The lifting arm of a manipulator is a steel tube 80 mm high and 50 mm wide with 3 mm walls. It needs a bearing housing across it, on the tube's centreline, for its main pivot. The housing turns between two head plates whose inner faces lie 40 mm either side of the arm's middle, round a fixed 25 mm pin.

It holds two sealed double-row ball bearings, 25 × 52 × 20.6 mm, and keeps them from moving inward. Their inner rings are clamped on the pin through spacers. A caught tool can put 14 kN across the pin. In normal work it is 8.5 kN, and a slewing stop then adds up to 670 N m that tries to twist the arm out of line. The arm swings through 60°, indoors. One is fitted per machine, 60 a year.

The twisting moment asks for bearings as far apart as the head allows. The boss is 78 mm long, which leaves 1 mm to each plate. The bearings sit 3 mm inside its ends, with centres 51.4 mm apart, so 670 N m becomes 13 kN on each.

It is turned from S355 tube, passed through both walls of the arm and welded. The outside is 62 mm, which leaves about 9 mm of the tube's side above and below the hole. The wall round the bearings is 5 mm.

Welding would distort finished seats, so they are bored afterwards, in one pass from end to end. That needs a plain bore without shoulders. Two circlip grooves, Ø55 × 2.15, lie on the inner side of the bearings instead. Each bearing goes in from its own end and stops on its ring.

CAD program (OpenSCAD, mm):

```openscad
// Pivot boss. z runs along the pin from one end of the boss; the arm's middle is at z = 39.

$fn = 96;

BALL_PRESS = 0.01;
BOSS_D = 62;
BOSS_L = 78;
BOSS_EDGE = 0.8;
BOSS_RECESS = 3;
PIVOT_OD = 52;  // double-row ball bearing 3205, which also bears the slew brake's moment
PIVOT_W = 20.6;
CIRCLIP_GROOVE = 55;
CIRCLIP_SLOT = 2.15;
BEARING_Z = [BOSS_RECESS, BOSS_L - BOSS_RECESS - PIVOT_W];
CIRCLIP_Z = [BEARING_Z[0] + PIVOT_W, BEARING_Z[1] - CIRCLIP_SLOT];
PIVOT_SEAT = PIVOT_OD - BALL_PRESS;

module sleeve(d, bore, length, edge = BOSS_EDGE) {
    rotate_extrude()
        polygon([
            [bore / 2 + edge, 0],
            [d / 2 - edge, 0],
            [d / 2, edge],
            [d / 2, length - edge],
            [d / 2 - edge, length],
            [bore / 2 + edge, length],
            [bore / 2, length - edge],
            [bore / 2, edge]
        ]);
}

difference() {
    sleeve(BOSS_D, PIVOT_SEAT, BOSS_L);
    for (z = CIRCLIP_Z)
        translate([0, 0, z])
            cylinder(d = CIRCLIP_GROOVE, h = CIRCLIP_SLOT);
}
```
